This part bolts a small servo motor to a robot and carries its front bearing; measured back from the robot's face, the robot needs a 38 mm square, a 30 h7 pilot 2 mm forward and four 3.4 mm holes on a 45 mm circle. Behind come a 19 x 6 mm bearing at 2 to 8 mm, loaded with 36 N and fitted from the front, with 1.5 mm of washer and shim and then a 1 mm circlip ahead of it; a tube of 38 mm with a 34 mm bore, starting at 10.5 mm; and a brake seated at 13 mm, whose 18.97 mm pilot enters the bearing's bore. Two M2.5 screws at radius 14.7 mm (0 and 180°) and four M2 at 14.5 mm (60, 120, 240, 300°) arrive from behind, a 1.5 mm pin at 270° and 11.4 mm spans radius 8.6 to 18.6 mm, and 3,000 are needed a year.

A square plate, a round collar and many seats on one axis suit a casting at 3,000 a year, so I die-cast it in A380 and turn the seats.

One 19 mm bore runs right through. It takes the bearing and, from behind, the brake's pilot, so both share a centre. The circlip groove, 20 mm across and 1.1 mm wide, leaves a 1.5 mm lip at the front. A 33.97 mm spigot, 2.5 mm long, centres the tube.

Solid metal between bore and spigot would be over 7 mm thick. Six pockets cored from behind, 10.5 mm deep with 3° draft, even out the walls. The ribs between them fall at 0, 60, 120, 180, 240 and 300°, exactly where the screws need threads. The pin crosses one pocket and is held in the wall on each side. The plate is 4.5 mm thick, and its edges have 1.5° of draft.

The part in build123d (millimetres):

```python
"""Front flange."""

from math import cos, radians, sin, tan
from build123d import *

FRAME_D = 38
EDGE = 0.3
LEAD_IN = 0.4
SPIGOT_PLAY = 0.03
PIN_D = 1.5
PLATE_T, PLATE_CORNER, PLATE_DRAFT = 4.5, 2.5, 1.5
COLLAR_D = 37.8
PILOT_D, PILOT_H = 30, 2
MOUNT_HOLE, MOUNT_PCD = 3.4, 45  # ISO 273 medium
SPIGOT_L = 2.5
POCKET_R, POCKET_W, POCKET_ARC, POCKET_AT, POCKET_DRAFT, POCKET_FILLET, POCKETS = 13.7, 3.9, 22, 2.5, 3, 0.8, 6
TUBE_AT = 10.5
TUBE_BORE = 34
CLOCK_ANGLE = 270
CLOCK_IN = 0.9
TIE_ANGLES = (0, 180)
TIE_R = 14.7
BEARING_D = 19
FRONT_BEARING_AT = 2
WAVE_ROOM = 1
SHIM_T = 0.5
BORE_RING_T, BORE_GROOVE_D, BORE_GROOVE_W = 1, 20, 1.1  # DIN 472 for a 19 bore
SHIM_AT = FRONT_BEARING_AT - WAVE_ROOM - SHIM_T
FRONT_GROOVE_AT = SHIM_AT - BORE_RING_T
BRAKE_AT = TUBE_AT + SPIGOT_L
BRAKE_BOLT_R = 14.5
BRAKE_SCREW_ANGLES = (60, 120, 240, 300)
M2_SHORT = (2, 0.4, 4.8, 5.8)
M25_DEEP = (2.5, 0.45, 6.8, 8)
UP = (Align.CENTER, Align.CENTER, Align.MIN)


def polar(r, angle):
    return r * cos(radians(angle)), r * sin(radians(angle))


def radial(angle, r=0, z=0):
    """A plane whose z points away from the shaft at that angle, and whose x runs along the shaft."""
    return Plane((*polar(r, angle), z), x_dir=(0, 0, 1), z_dir=(*polar(1, angle), 0))


def section(*corners):
    """Half of a turned section, from (radius, z) corners."""
    with BuildSketch(Plane.XZ) as half:
        Polygon(*corners, align=None)
    return half.sketch


def tap_form(d, pitch, thread, drill):
    """A tapped hole that goes down from z = 0, with its drill's point."""
    core = (d - pitch) / 2
    with BuildPart(mode=Mode.PRIVATE) as form:
        revolve(section((0, 0), (d / 2, 0), (d / 2, -thread), (core, -thread), (core, -drill), (0, -drill - core / tan(radians(59)))), Axis.Z)
    return form.part


def flange_pockets():
    """Cored from behind, so that the casting's walls are even; the ribs between them take the screws."""
    with BuildPart(mode=Mode.PRIVATE) as pocket:
        with BuildSketch(Plane.XY.offset(BRAKE_AT + 1)):
            SlotArc(Edge.make_circle(POCKET_R, start_angle=-POCKET_ARC / 2, end_angle=POCKET_ARC / 2), POCKET_W)
        extrude(amount=POCKET_AT - BRAKE_AT - 1, taper=POCKET_DRAFT)
        fillet(pocket.edges().group_by(Axis.Z)[0], POCKET_FILLET)
    with BuildPart(mode=Mode.PRIVATE) as pockets:
        with PolarLocations(0, POCKETS, 180 / POCKETS):
            add(pocket.part)
    return pockets.part


spigot, seat = (TUBE_BORE - SPIGOT_PLAY) / 2, BEARING_D / 2
with BuildPart() as flange:
    with BuildSketch(Plane.XY.offset(PLATE_T)):
        RectangleRounded(FRAME_D, FRAME_D, PLATE_CORNER)
    extrude(amount=-PLATE_T, taper=PLATE_DRAFT)
    revolve(section((0, -PILOT_H), (PILOT_D / 2 - EDGE, -PILOT_H), (PILOT_D / 2, EDGE - PILOT_H), (PILOT_D / 2, PLATE_T), (COLLAR_D / 2, PLATE_T),
                    (COLLAR_D / 2, TUBE_AT), (spigot, TUBE_AT), (spigot, BRAKE_AT - LEAD_IN), (spigot - LEAD_IN, BRAKE_AT), (0, BRAKE_AT)), Axis.Z)
    revolve(section((0, -PILOT_H), (seat + EDGE, -PILOT_H), (seat, EDGE - PILOT_H), (seat, BRAKE_AT - LEAD_IN), (seat + LEAD_IN, BRAKE_AT), (0, BRAKE_AT)), Axis.Z, mode=Mode.SUBTRACT)
    with Locations((0, 0, FRONT_GROOVE_AT)):
        Cylinder(BORE_GROOVE_D / 2, BORE_GROOVE_W, align=UP, mode=Mode.SUBTRACT)
    add(flange_pockets(), mode=Mode.SUBTRACT)
    with PolarLocations(MOUNT_PCD / 2, 4, 45):
        Hole(MOUNT_HOLE / 2)
    with Locations(*[(*polar(TIE_R, angle), BRAKE_AT) for angle in TIE_ANGLES]):
        add(tap_form(*M25_DEEP), mode=Mode.SUBTRACT)
    with Locations(*[(*polar(BRAKE_BOLT_R, angle), BRAKE_AT) for angle in BRAKE_SCREW_ANGLES]):
        add(tap_form(*M2_SHORT), mode=Mode.SUBTRACT)
    with Locations(radial(CLOCK_ANGLE, 0, TUBE_AT + CLOCK_IN)):
        Cylinder(PIN_D / 2, FRAME_D / 2, align=UP, mode=Mode.SUBTRACT)

result = flange.part
```
